Two ball bearings of different size carry a caster's stem, and their inner rings must be held 52 mm apart. The lower is a 6002 (15 mm bore, inner ring about 20.4 mm across), the upper a 6001 (12 mm bore, inner ring about 17.1 mm). Measured up from the lower bearing's top face, the stem is 15 mm thick to 30 mm, then tapers to 12 mm at 34 mm. The housing bore around it is 29 mm. A nut clamps the stack with about 10 kN. The space is enclosed and dry; 500 a year.

The spacer must follow a stepped stem inside and touch only inner rings at its ends. It is turned from 6061-T6, which cuts fast and is safe from the wet in here.

The outside is 19 mm, within the lower ring. Over the last 3 mm it tapers to 16 mm, because the upper ring is smaller and a full-width end would reach past it.

The bore is drilled in two steps, 15.25 mm for 34 mm and 12.2 mm beyond. The cone that the larger drill leaves clears the stem's taper, so no boring is needed. Both end faces are about 84 mm², so 10 kN gives 120 MPa, under half the alloy's yield. The length is faced to 52 mm in soft jaws.

The part in CadQuery (millimetres):

```python
"""Stem spacer. Stands between the inner rings of the two bearings."""

import cadquery as cq


LEG_FOOT = (-2, 67)
LOWER_BEARING = (15, 32, 9)
SWIVEL_BEARING = (12, 28, 8)
SWIVEL_STACK = LEG_FOOT[1] - LEG_FOOT[0]
STEM_STEP = (39, 43)
STEM_HOLE = 15.25


def spin(profile):
    """Revolves a profile of (radius, z) about z."""
    return cq.Workplane("XZ").polyline(profile).close().revolve(360, (0, 0, 0), (0, 1, 0))


def blind_hole(d, depth):
    return spin([(0, 0), (d / 2, 0), (d / 2, depth), (0, depth + 0.3 * d)])


STEM_SPACER_D, STEM_SPACER_L, STEM_SPACER_DEEP = 19, SWIVEL_STACK - LOWER_BEARING[2] - SWIVEL_BEARING[2], STEM_STEP[1] - LOWER_BEARING[2]

r, b = STEM_SPACER_D / 2, SWIVEL_BEARING[0] / 2 + 0.1
spacer = spin([(b, 0), (r - 0.3, 0), (r, 0.3), (r, STEM_SPACER_L - 3), (8, STEM_SPACER_L), (b, STEM_SPACER_L)])
spacer = spacer.cut(blind_hole(STEM_HOLE, STEM_SPACER_DEEP))

result = spacer
```
